This is the top of the right-hand cabinet of a food printer. It closes the cabinet, carries one end of the printer's gantry and steadies two lead screws. Positions are x from the machine's middle, y rearward from the gantry's face, in mm.

- Cabinet walls: x 187 to 410, y -330 to 330; the outer front corner has a radius of 40.
- The side doorway runs from y -235 to 275. Its door ends 6 below the deck's top and needs something to close against.
- Lead screws, 12 across, at (206, ±237). Each has a bearing plate on top with M4 screws 24 ahead and behind.
- Gantry: four M6 bolts from below at x 235 and 370, y 18 and 52. It must be set square on assembly. Cables pass at (310, 35) in a grommet for a 40 hole.
- Capping station: M3 screws from below at x 240, 310, 380, y -190; M4 studs with 5.5 flanges at (225, -150), (375, -150), (340, -25); an 8 mm drain at (230, -53).
- 300 a year.

A flat lid with many holes and one folded edge suits laser and press brake. I use 2 mm DC01, welded to the walls and powder-coated with them.

The outer edge is folded down 22 mm along the doorway. The door overlaps this lintel by 16 mm, and the fold stiffens the deck where no wall supports it. Reliefs end the fold just inside the jambs.

Hole sizes follow what each joint needs:

- 7.6 mm for the M6 gantry bolts, so the gantry can shift 0.8 mm each way while it is squared;
- 14 mm round the lead screws, which are guided by their bearing plates and not by the sheet;
- self-clinching M4 nuts for those plates, because 2 mm is too thin for a good thread;
- 5.8 mm for the studs, so that their flanges sink in and the station sits flat;
- 14 mm round the drain.

CAD program (build123d, mm):

```python
"""Right deck."""

import math
from build123d import *

X, Y, Z = Vector(1, 0, 0), Vector(0, 1, 0), Vector(0, 0, 1)
SIDES = LEFT, RIGHT = -1, 1


def grid(xs, ys):
    return [(x, y) for x in xs for y in ys]


def both(size, middle=0):
    return middle - size, middle + size


def size(span):
    return abs(span[1] - span[0])


SHEET_T = 2
SEAM = 0.2  # between two flanges at a corner
M3 = 3
M4 = 4
M5 = 5
M6 = 6
CLEAR = {M3: 3.4, M4: 4.5, M5: 5.5, M6: 6.6}
CLINCH = {M3: 4.2, M4: 5.4, M6: 8.7}  # holes for self-clinching nuts and standoffs
RISER_HOLE = 40
STUD_FLANGE = (5.5, 0.8)
BODY_X = 410
BODY_Y = 330
CHANNEL_X = 187
CORNER_R = 40
DOORWAY = (-235, 275)
LINTEL_H = 22
SCREW_X = 206
SCREW_Y = 237
SCREW_D = 12
SCREW_SPOTS = grid(both(SCREW_X), both(SCREW_Y))
HOUSING_BOLT = 26
TOP_PLATE_BOLT = 24
GANTRY_D = 70
GANTRY_BOLTS, GANTRY_LEAD_X = grid((235, 370), both(17, GANTRY_D / 2)), 310
BOX_SCREWS = grid((240, 310, 380), [-190])
DRAIN_AT = (230, -53)
DRAIN_D = 8
DRIP_STUDS = [(225, -150), (375, -150), (340, -25)]  # down through the deck: the tray lifts out with the station in it
CUT = Mode.SUBTRACT
UPRIGHT = (Align.CENTER, Align.CENTER, Align.MIN)


def on_side(side, points):
    return [p for p in points if p[0] * side > 0]


def spots(points, way, level):
    """Points (the two other coordinates, in the order x, y, z) on the plane square to way at that level."""
    return [(level, u, v) if way.X else (u, level, v) if way.Y else (u, v, level) for u, v in points]


def facing(point, way, x_dir=None):
    return Plane(point, x_dir=x_dir or (Y if way.X else X), z_dir=way).location


def pegs(d, points, way, level, length, mode=Mode.ADD):
    with Locations(*[facing(p, way) for p in spots(points, way, level)]):
        Cylinder(d / 2, length, align=UPRIGHT, mode=mode)


def holes(d, points, way, level, depth):
    pegs(d, points, way, level, depth, CUT)


def panel(outline, z, mode=Mode.ADD):
    """A level plate through corners (x, y) or (x, y, radius), between two heights."""
    with BuildSketch(Plane.XY.offset(min(z))) as plan:
        Polygon(*[p[:2] for p in outline], align=None)
        for x, y, radius in (p for p in outline if len(p) == 3):
            fillet(plan.vertices().sort_by(lambda v: math.hypot(v.X - x, v.Y - y))[0], radius)
    extrude(plan.sketch, size(z), dir=Z, mode=mode)


def flange(a, b, inward, toward, height, t, ends=("open", "open"), radius=None, outline=None):
    """Folds a flange of that outside height from the edge a to b of a wall's outer face; the wall lies inward of the edge.
    An end is "open", has a "relief" where the wall goes on, or is a box corner that lies "over" or "under" its neighbour.
    outline: the flange's own shape, along the edge and up from it."""
    a, b, radius = Vector(a), Vector(b), radius or t
    along, length = (b - a).normalized(), (b - a).length
    into_wall, into_flange = ((p - q * p.dot(q)).normalized() for p, q in ((toward, inward), (inward, toward)))
    setback = (radius + t) / math.tan(math.radians(inward.get_angle(toward)) / 2)
    corner = setback + t / 2
    first, last = (corner if end in ("over", "under") else 0 for end in ends)
    start, stop = (t + SEAM if end == "under" else 0 for end in ends)

    def prism(points, across, depth, mode):
        extrude(Face(Wire.make_polygon([a + along * u + across * v for u, v in points])), t, dir=depth, mode=mode)

    def strip(u0, u1, v0, v1):
        return [(u0, v0), (u1, v0), (u1, v1), (u0, v1)]

    prism(strip(0, length, 0, setback), inward, into_wall, CUT)
    for end, at, way in zip(ends, (0, length), (1, -1)):
        if end != "open":
            prism(strip(at, at + way * (-t if end == "relief" else corner), 0, corner), inward, into_wall, CUT)
    centre = a + along * first + inward * setback + into_wall * (radius + t)
    ways = (-into_wall, -(into_wall + into_flange).normalized(), -into_flange)
    inner, outer = ([centre + way * r for way in ways] for r in (radius, radius + t))
    arc = Wire([Edge.make_three_point_arc(*inner), Edge.make_line(inner[2], outer[2]), Edge.make_three_point_arc(*outer[::-1]), Edge.make_line(outer[0], inner[0])])
    extrude(Face(arc), length - first - last, dir=along)
    prism(outline or strip(start, length - stop, setback, height), toward, into_flange, Mode.ADD)


HOUSING_SCREWS, TOP_PLATE_SCREWS = ([(x, y + v) for x, y in SCREW_SPOTS for v in both(bolt)] for bolt in (HOUSING_BOLT, TOP_PLATE_BOLT))


def deck(side):
    t, inner, outer = SHEET_T, side * CHANNEL_X, side * BODY_X
    panel([(inner, -BODY_Y, 2 * t), (outer, -BODY_Y, CORNER_R), (outer, BODY_Y, 2 * t), (inner, BODY_Y, 2 * t)], (-t, 0))
    flange((outer, DOORWAY[0] + t, 0), (outer, DOORWAY[1] - t, 0), -X * side, -Z, LINTEL_H, t, ("relief", "relief"))
    holes(SCREW_D + 2, on_side(side, SCREW_SPOTS), -Z, 0, t)
    holes(CLINCH[M4], on_side(side, TOP_PLATE_SCREWS), -Z, 0, t)
    holes(CLEAR[M6] + 1, [(side * x, y) for x, y in GANTRY_BOLTS], -Z, 0, t)  # room to set the gantry square
    holes(RISER_HOLE, [(side * GANTRY_LEAD_X, GANTRY_D / 2)], -Z, 0, t)


with BuildPart() as top:
    deck(RIGHT)
    holes(CLEAR[M3], BOX_SCREWS, -Z, 0, SHEET_T)
    holes(STUD_FLANGE[0] + 0.3, DRIP_STUDS, -Z, 0, SHEET_T)
    holes(DRAIN_D + 6, [DRAIN_AT], -Z, 0, SHEET_T)

result = top.part
```
